A crossed-roller bearing carries a robot's wrist head. Its outer ring must be clamped in the housing and sealed against spatter and grease loss. Datum: the ring's outer face; z outwards; mm.

- Bearing: outer ring 86 across, standing 1.2 proud of its seat.
- Housing: a round recess, 104.4 across, from z −1.2 to 6; eight M3 threads in its floor on a 95 circle. A 1 mm O-ring lies round the bearing in a step 0.6 deep in that floor.
- Shaft seal to be held: 75 × 82 × 4, on the turning hub.
- The hub's disc, 99 across, turns at z 7.
- Tilting moment on the bearing: up to 110 N·m.
- 1,500 a year.

One ring does three jobs here: it clamps, squeezes the O-ring and holds the seal. All its working faces are round, so it is turned from 6061 tube, then drilled and painted.

A recess 86.04 mm wide and 1 mm deep fits over the bearing ring and centres the cap on it. The ring stands 1.2 mm proud, so the cap bears on the ring and stays 0.2 mm off the housing; the screws' whole force goes into the clamp. The O-ring is left 0.8 mm of height and is squeezed by a fifth.

At 110 N·m the most loaded screw takes 4 × 110 / (8 × 0.095) = 580 N, which an M3 holds. The heads sink 3.2 mm deep, so nothing touches the hub, which turns 1 mm away. The seal sits in an 82 mm bore behind an 80 mm lip that keeps it from walking out.

The part in CadQuery (millimetres):

```python
"""J5 bearing cap."""

import cadquery as cq

LEAD_IN = 0.5
PILOT_PLAY = 0.04
J5_BEARING_D, J5_SEAL_D = 86, 82
J5_CAP_BORE, J5_CAP_D, J5_CAP_WIDTH = 80, 104, 6
J5_CAP_CIRCLE, CAP_RECESS = 95, 1
CAP_GRIP = 2.8
CLEAR, CAP_HEAD = 3.4, 5.5
SEAL_LIP = 1.5

seal, pilot = J5_SEAL_D / 2, (J5_BEARING_D + PILOT_PLAY) / 2
bore, rim = J5_CAP_BORE / 2, J5_CAP_D / 2
lip = J5_CAP_WIDTH - SEAL_LIP

# The half section (radius, z) with a lead-in at each square outer corner, smaller on the short sides
J5_CAP_SECTION = [
    (seal, LEAD_IN),
    (seal + LEAD_IN, 0),
    (pilot, 0),
    (pilot, -CAP_RECESS + 0.3),
    (pilot + 0.3, -CAP_RECESS),
    (rim - LEAD_IN, -CAP_RECESS),
    (rim, -CAP_RECESS + LEAD_IN),
    (rim, J5_CAP_WIDTH - LEAD_IN),
    (rim - LEAD_IN, J5_CAP_WIDTH),
    (bore + 0.45, J5_CAP_WIDTH),
    (bore, J5_CAP_WIDTH - 0.45),
    (bore, lip + 0.3),
    (bore + 0.3, lip),
    (seal, lip),
]

result = (
    cq.Workplane("XZ")
    .polyline(J5_CAP_SECTION)
    .close()
    .revolve(360, (0, 0), (0, 1))
    # The clearance holes, with a counterbore for the head
    .faces(">Z")
    .workplane(origin=(0, 0, 0))
    .polarArray(J5_CAP_CIRCLE / 2, 0, 360, 8)
    .cboreHole(CLEAR, CAP_HEAD + 0.5, J5_CAP_WIDTH - CAP_GRIP)
)
```
